Two small motors sit back to back on one axis in a teaching robot, each screwed to its own gear case. Join them into a single block that can be dropped into the body, with the cases the right distance apart and square to each other.

Use the middle between the motors on their axis as datum. The motor faces and cases lie 15.8 mm to each side. The cans are 24.4 mm across, straight from 6 mm outward. End caps of 23.4 mm begin at 3.5, and bare terminals reach in to 1 mm. Both motors' leads must leave toward the rear. Each case has a slot, 2.5 × 1.5 × 1.4 deep, 13.3 mm below the axis.

Two ribs of the cover come down 11.2 mm ahead of the axis and 6.2 mm above it, 8 to 12.1 mm from the middle on each side.

Either wheel may push up with 21 N, 12 mm outside its case's mounting. Build rate: 3,000 a year.

A sleeve round both cans makes them one beam and needs no screws. I mould it in ABS, 26 mm long and a little over 1 mm thick. The wheel's moment, 21 × 12 = 252 N·mm, stresses such a tube by less than 1 MPa.

Only a straight land 3 mm long grips each can, with 0.08 mm of interference. Outside it the bore opens slightly, so the motors start easily and the press stays short.

A web of 1.2 mm in the middle keeps the two motors' terminals from touching; they end 0.4 mm from it.

Below the sleeve a keel runs out to 15.8 mm on each side. Its ends stop against the cases and set their distance, and a tapered tongue on each end enters the case's slot and keeps the two cases in line.

A 4 mm slot at the rear of each half lets the leads out. Another, 4.5 mm wide, clears each of the cover's ribs.

The model, in CadQuery:

```python
"""Motor cradle. A sleeve that ties both motors into one beam and parts their terminals. Its keel spaces the gear cases, and its tongues clock them. z is the motors' axis, x points to the rear and y up."""

import math
import cadquery as cq

WALL = 1.4
DRAFT = 0.6
MOTOR_X = 15.8
MOTOR_D = 24.4
MOTOR_L = 12.3
MOTOR_CAP = 2.5
PRESS = 0.08
CRADLE_X, CRADLE_WEB, KEEL_R, TONGUE = 13, 1.2, 13.3, (2.4, 1.4)


def rib(x, y, root, tip, draft=DRAFT):
    """A drafted rib along z, between x and y at its tip."""
    grow, high = abs(tip - root) * math.tan(math.radians(draft)), abs(tip - root)
    long, wide = abs(x[1] - x[0]), abs(y[1] - y[0])
    plane = cq.Plane(
        origin=(sum(x) / 2, sum(y) / 2, (root + tip) / 2),
        xDir=(1, 0, 0),
        normal=(0, -1 if tip > root else 1, 0),
    )
    return cq.Workplane(plane).wedge(
        long + 2 * grow, high, wide + 2 * grow, grow, grow, grow + long, grow + wide
    )


web, (wide, high), seat, land = CRADLE_WEB / 2, TONGUE, (MOTOR_D - PRESS) / 2, MOTOR_X - MOTOR_L + MOTOR_CAP

outer = MOTOR_D / 2 + 1.1
sleeve = (
    cq.Workplane("XZ")
    .polyline([(0, 0), (outer + CRADLE_X * math.tan(math.radians(0.7)), 0), (outer, CRADLE_X), (0, CRADLE_X)])
    .close()
    .revolve(360, (0, 0), (0, 1))
)
keel = rib((-wide / 2 - 0.7, wide / 2 + 0.7), (-KEEL_R - high / 2, -KEEL_R + high / 2), 0, MOTOR_X)
tongue = rib(
    (-wide / 2 + 0.1, wide / 2 - 0.1),
    (-KEEL_R - high / 2 + 0.1, -KEEL_R + high / 2 - 0.1),
    MOTOR_X,
    MOTOR_X + WALL - 0.2,
    draft=4,
)

# a straight land grips the end of the can
socket = (
    cq.Workplane("XZ")
    .polyline([
        (0, web),
        (seat - 0.08, web),
        (seat, land),
        (seat, land + 3),
        (seat + 0.1, land + 3.3),
        (seat + 0.16, CRADLE_X - 0.4),
        (seat + 0.35, CRADLE_X),
        (0, CRADLE_X),
    ])
    .close()
    .revolve(360, (0, 0), (0, 1))
)
bore = cq.Workplane("XY").circle(11 / 2).extrude(web)

cradle = sleeve.union(keel).union(tongue).cut(socket).cut(bore)
for turn, gap, root in ((0, 4, web), (148, 4.5, 7.3)):  # way for the leads; room for the cover's ribs
    notch = rib((11, 15), (-gap / 2, gap / 2), CRADLE_X + 1, root)
    cradle = cradle.cut(notch.rotate((0, 0, 0), (0, 0, 1), turn))

result = cradle.mirror("XY", union=True)
```
